Closes the rear of a servo motor over its encoder, to IP55. Distances run rearward from the rear bracket's face.
- Bracket: 80 mm square with relieved corners. Its rim, 71.7 mm across, ends at 3 mm. Four M3 threads, 7 mm deep and open to the motor's inside, at (19.7, 35.2) and each quarter turn on.
- Between the faces lies a 1.5 mm rubber gasket, to be squeezed by about a fifth.
- Four M4 heads lie under the gasket at (−19.7, 35.2) and each quarter turn on.
- Encoder: 54.5 mm across, reaching 29.1 mm. Two screw heads, 5.6 mm across, at (±30.5, 0) reach 5.7 mm.
- A 5.5 mm lead leaves through the top at 7.7 mm. Its clamp, 22 × 13 mm, sits 39.5 mm above the axis, with two M3 screws at x = ±7.5 that reach down to 35.5 mm. A rubber bush under the clamp, 9 mm across, seals the lead and its hole.
- Room: 80 mm square, 50 mm long.
- 50,000 a year.

A closed cup with thick corners and a few precise spots suits die casting in A380, painted afterwards. Only the clamp's seat, the lead hole and two threads are machined.

The cavity starts at 72 mm to fit over the rim and tapers by 1.7° a side for the core. It ends in a 2.5 mm wall, 2.4 mm behind the encoder. Four ribs inside land on the rim and stop the cover 1.2 mm from the bracket. They set the gasket's squeeze at 0.3 mm, whatever the screw torque.

The screw heads sit in open corner pockets 8.5 mm deep, so M3 × 30 screws reach the bracket with 4.5 mm of thread. The other four corners are cored out from the front, so that they don't cast as lumps. On top, a flat 24 mm wide takes the clamp, with a 6 mm hole for the lead. The two M3 holes go right through and need thread lock to seal. So do the four cover screws, as their threads in the bracket open into the motor.

CAD program (build123d, mm):

```python
"""Encoder cover.

z runs rearward from the cover's front edge, 1.2 mm behind the rear bracket's face, and y points up.
LENGTH, COVER_Z and MOUNT_Z (the end of the bracket's rim) count from the motor's mounting face, 111 mm ahead of the rear bracket's face.
"""

import math
from functools import cache
from build123d import *

SIDE = 80
LENGTH = 145
BAND = 49  # the flat on each side, between the corner reliefs
RELIEF_R = 39.7  # floor of a relief from the axis; it clears an M6 cap head
RELIEF_FILLET = 5
EDGE_R = 1.5
COVER_Z = 112.2
CLEAR = {2: 2.4, 3: 3.4, 4: 4.5}
TIE = (19.7, 35.2)
COVER_SCREWS = [(TIE[0], TIE[1]), (-TIE[1], TIE[0]), (-TIE[0], -TIE[1]), (TIE[1], -TIE[0])]
BODY_SCREWS = [(-x, y) for x, y in COVER_SCREWS]
COVER_BORE = 72
MOUNT_Z = 114
COVER_L = LENGTH - COVER_Z
COVER_END = 2.5
COVER_POCKET = 8.5
EXIT_W = 22
EXIT_SCREW_X = 7.5
CLAMP_L = 13
CLAMP_Y = 39.5
SIGNAL_HOLE = 6
BASE = (Align.CENTER, Align.CENTER, Align.MIN)


def slope(degrees):
    return math.tan(math.radians(degrees))


def turned(section):
    """A section as a solid of revolution about z; a third number rounds that corner."""
    with BuildPart() as body:
        with BuildSketch(Plane.XZ) as sketch:
            Polygon(*[corner[:2] for corner in section], align=None)
            for r, z, radius in (corner for corner in section if len(corner) == 3):
                fillet(sketch.vertices().sort_by_distance((r, z, 0))[0], radius)
        revolve(axis=Axis.Z)
    return body.part


def body_outline(side=SIDE):
    """The square with four relieved corners that frame, brackets and cover share."""
    inset = (SIDE - side) / 2
    flat, band = side / 2, BAND / 2 - inset
    knee = (RELIEF_R - inset) * math.sqrt(2) - band
    corner = [(flat, band), (knee, band), (band, knee), (band, flat)]
    with BuildSketch() as outline:
        Polygon(*[p for c, s in ((1, 0), (0, 1), (-1, 0), (0, -1)) for p in [(c * x - s * y, s * x + c * y) for x, y in corner]], align=None)
        by_reach = outline.vertices().sort_by_distance((0, 0, 0))
        fillet(by_reach[:8], RELIEF_FILLET + inset)
        fillet(outline.vertices().sort_by_distance((0, 0, 0))[-8:], EDGE_R - inset)
    return outline.sketch


COVER_SEAT = (EXIT_W + 2, CLAMP_L + 1)  # milled flat for the lead clamp


@cache
def cover_casting():
    seat, deep = COVER_L - COVER_POCKET, COVER_L - COVER_END
    with BuildPart() as casting:
        extrude(body_outline(), amount=COVER_L, taper=0.8)
        fillet(casting.edges().group_by(Axis.Z)[-1], 0.8)
        with BuildSketch(Plane.XY.offset(seat)):  # open pockets for the screw heads
            with PolarLocations(0, 4):
                with Locations((TIE[0] - 3.3, TIE[1] - 3.3)):
                    RectangleRounded(16, 16, 3.3, align=Align.MIN)
        extrude(amount=COVER_POCKET, taper=-2, mode=Mode.SUBTRACT)
        bore = COVER_BORE / 2
        with BuildPart(mode=Mode.SUBTRACT) as room:
            add(turned([(0, 0), (bore + 0.4, 0), (bore, 0.4), (bore - deep * slope(1.7), deep), (0, deep)]))
            fillet(room.edges().group_by(Axis.Z)[-1], 2)
        with BuildSketch(Plane.XY.offset(MOUNT_Z - COVER_Z)):  # four ribs land on the bracket's spigot and set the gasket's squeeze
            with PolarLocations(bore - 0.6, 4, 45):
                RectangleRounded(3, 2.4, 0.5)
        extrude(amount=deep - MOUNT_Z + COVER_Z + 0.5, taper=-1.5)
        with Locations(*COVER_SCREWS):
            Cone(CLEAR[3] / 2 + 0.6, CLEAR[3] / 2, seat, align=BASE, mode=Mode.SUBTRACT)
        with Locations(*BODY_SCREWS):  # cores out the thick corners
            Cone(2.6, 1.8, 22, align=BASE, mode=Mode.SUBTRACT)
    return casting.part


with BuildPart() as cover:
    add(cover_casting())
    with BuildSketch(Plane.XZ.offset(-CLAMP_Y)):
        RectangleRounded(COVER_SEAT[0], 2 * COVER_SEAT[1], 4)
    extrude(amount=-1, mode=Mode.SUBTRACT)
    with BuildSketch(Plane.XZ.offset(-CLAMP_Y)):
        with Locations((0, CLAMP_L / 2)):
            Circle(SIGNAL_HOLE / 2)
            with GridLocations(2 * EXIT_SCREW_X, 0, 2, 1):  # M3, through
                Circle(3 / 2)
    extrude(amount=7, mode=Mode.SUBTRACT)

result = cover.part
```
